A robot turns the cage on its back through a slewing ring with 140 outer teeth of module 2.5, 25 mm wide. The pinion that drives the ring sits on an upright gearbox shaft 200 mm from the ring's axis. The shaft is 20 mm in diameter with a 6 by 6 mm key, 20 mm long. Its shoulder lies 1 mm above the lower edge of the ring's teeth, and a washer and screw clamp the pinion down from the shaft's end, 22 mm higher. The motor gives 32 N m at this shaft and twice that at its peak, in both directions, starting and stopping at every turn. Build rate: 300 robots a year, with one pinion each.

The centre distance sets the tooth count: 2 × 200 / 2.5 − 140 = 20 teeth, a 7:1 reduction.

The pinion is 22.5 mm wide, so it stands 0.5 mm proud of the shaft's end and the washer clamps it against the shoulder. At 22 mm its upper face would be flush with the shaft's end, so the washer could seat on the shaft and leave the pinion loose. It lies within the ring's 25 mm and ends 1.5 mm below the upper edge of the ring's teeth. The tooth force is 32 N m / 0.025 m = 1.3 kN. Root bending comes to about 1,280 / (22.5 × 2.5 × 0.32) = 71 MPa, and 142 at peak.

Strength is therefore not the issue. Each pinion tooth meets the ring seven times per turn of the cage, with a reversal at every stop, so wear decides: 16MnCr5, hobbed and case hardened.

The key presses 32,000 / 10 / (20 × 2.5) = 64 MPa, so the pinion needs no longer hub. Between the keyway's floor, 12.8 mm from the axis, and the tooth roots at 21.9 mm, 9 mm of steel remain. The bore has a 0.5 mm lead-in at both ends, and the whole piece comes from 58 mm bar.

CAD program (build123d, mm):

```python
"""Pinion. Drives the slewing ring."""

import math
from build123d import *

LEAD = 0.5
KEYS = {16: (5, 5, 3), 20: (6, 6, 3.5), 25: (8, 7, 4), 28: (8, 7, 4)}  # DIN 6885 by shaft: width, height, depth in the shaft
MODULE = 2.5
PINION_TEETH = 20
PINION_W = 22.5  # 0.5 proud of the shaft's end, so that the end washer clamps it
PINION_BORE = 20
BACKLASH = 0.1
HUB_L = 37
SIDES = (-1, 1)
UP = (Align.CENTER, Align.CENTER, Align.MIN)
DOWN = (Align.CENTER, Align.CENTER, Align.MAX)


def polar(r, angle):
    return r * math.cos(math.radians(angle)), r * math.sin(math.radians(angle))


def stepped(steps, bore=0):
    """The half section of a turned piece from (diameter, length) steps up z, with a lead-in at each end."""
    points, z = [], 0
    for d, long in steps:
        points += [(d / 2, z), (d / 2, z + long)]
        z += long
    with BuildSketch(Plane.XZ) as section:
        with BuildLine():
            Polyline((bore / 2, 0), *points, (bore / 2, z), close=True)
        make_face()
        chamfer([v for v in section.vertices() if v.X > 0.01 and min(v.Y, z - v.Y) < 0.01], LEAD)
    return section.sketch


def teeth(module, count):
    """Involute teeth of 20 degrees, one on +x, with the rounded roots that a hob leaves."""
    pitch_r, alpha = module * count / 2, math.radians(20)
    base_r, root_r, tip_r = pitch_r * math.cos(alpha), pitch_r - 1.25 * module, pitch_r + module

    def half(r):
        press = math.acos(min(base_r / r, 1))
        return math.degrees((math.pi * module / 2 - BACKLASH) / (2 * pitch_r) + math.tan(alpha) - alpha - math.tan(press) + press)

    foot_r, toe_r = max(base_r, pitch_r - 0.9 * module), pitch_r - (1 - 3 / count) * module
    flank = [(r, half(r)) for r in (foot_r + (tip_r - foot_r) * k / 4 for k in range(5))]
    toe, heel = (toe_r, half(toe_r)), (root_r, half(toe_r) + math.degrees(0.38 * module / root_r))
    with BuildSketch() as flat:
        with BuildLine():
            for turn in (360 * k / count for k in range(count)):
                for way in SIDES:
                    side = [polar(r, turn + way * a) for r, a in [heel, toe] + flank]
                    RadiusArc(side[1], side[0], way * module / 2)
                    Line(side[1], side[2])
                    Spline(*side[2:])
                Line(*[polar(tip_r, turn + way * flank[-1][1]) for way in SIDES])
                Line(polar(root_r, turn + heel[1]), polar(root_r, turn + 360 / count - heel[1]))
        make_face()
    return flat.sketch


def key_top(d):
    """From the axis to the floor of a hub's keyway."""
    return d / 2 + KEYS[d][1] - KEYS[d][2] + 0.3


def keyed_bore(d, t):
    """A hub's bore, with a lead-in at both ends and its keyway on +x."""
    with BuildPart() as cut:
        Cylinder(d / 2, t, align=UP)
        Cone(d / 2 + LEAD, d / 2, LEAD, align=UP)
        with Locations((0, 0, t)):
            Cone(d / 2, d / 2 + LEAD, LEAD, align=DOWN)
        Box(key_top(d), KEYS[d][0], t, align=(Align.MIN, Align.CENTER, Align.MIN))
    return cut.part


module = MODULE
count = PINION_TEETH
wide = PINION_W
bore = PINION_BORE
hub = 0

with BuildPart() as wheel:
    extrude(teeth(module, count), amount=wide)
    if hub:
        revolve(stepped([(hub, HUB_L)]), Axis.Z)
    add(keyed_bore(bore, HUB_L if hub else wide), mode=Mode.SUBTRACT)

result = wheel.part
```
